This bar joins the front and rear lift cranks on one side of a mower's deck, so that they swing together. An actuator drives it through a post welded to it.

Datum: the front crank pin's axis.

- Rear crank pin: 370 mm behind, parallel. Both pins are 11.9 mm, to run in 12 mm holes. Each runs through an 8 mm thick crank that stands 2.5 mm to one side of the bar.
- Post: two plates, 25 mm apart inside and 37 mm long, welded one to each side of the bar. The actuator's eye sits between them, 60 mm behind the datum and 64.5 mm above the pins' line. The plates end 21 mm behind the eye.
- Thrust at the eye: 2 kN peak, along the bar.
- The bar stays level while it moves.
- Yearly need: 600. It works in wet grass and dust.

The thrust acts above the pins, so this is a beam as well as a link. The eye's height gives 2000 × 64.5 = 129 N m, which the pins balance with 349 N up and down over 370 mm. Just behind the post the bar carries 349 × 289 = 101 N m.

Square tube of 25 × 25 × 2 mm in S235, whose rounded corners leave a section modulus of 1230 mm³, takes that at 82 MPa. Its width is the gap the post's plates need, so they weld flat to its sides. Its two walls also hold each pin at two places 23 mm apart, which keeps a pin loaded from one side from tilting.

The tube is sawn to 414 mm, 22 mm beyond each pin. Both walls are drilled and reamed in line to 12 mm. The wall nearer the crank is pressed hardest: 2000 × 30.5 / 23 / (2 × 12) = 111 MPa.

CAD program (build123d, mm):

```python
"""Tie bar. x runs rearward from the tube's front end, along its middle; the datum, the front crank pin's axis, is at x = 22."""

from math import radians, tan
from build123d import *

TUBE_WALL = 2
PIVOT_Y = (-445, -75)
PIN_D = 12
TIE, TIE_END = 25, 22


def circles(centres, d, plane=Plane.XY):
    with BuildSketch(plane) as sketch:
        with Locations(*centres):
            Circle(d / 2)
    return sketch.sketch


def square_tube(size, wall, length, start=0.0, end=0.0):
    """Along x from 0; start and end tilt the cuts about y."""
    with BuildPart() as part:
        with BuildSketch(Plane.YZ.offset(-size)):
            RectangleRounded(size, size, wall + 1)
            RectangleRounded(size - 2 * wall, size - 2 * wall, 1, mode=Mode.SUBTRACT)
        extrude(amount=length + 2 * size)
        split(bisect_by=Plane((0, 0, 0), z_dir=(1, 0, -tan(radians(start)))), keep=Keep.TOP)
        split(bisect_by=Plane((length, 0, 0), z_dir=(1, 0, -tan(radians(end)))), keep=Keep.BOTTOM)
    return part.part


TIE_SPAN = PIVOT_Y[1] - PIVOT_Y[0]

with BuildPart() as part:
    add(square_tube(TIE, TUBE_WALL, TIE_SPAN + 2 * TIE_END))
    extrude(circles([(TIE_END, 0), (TIE_END + TIE_SPAN, 0)], PIN_D, Plane.XZ), TIE, both=True, mode=Mode.SUBTRACT)

result = part.part
```
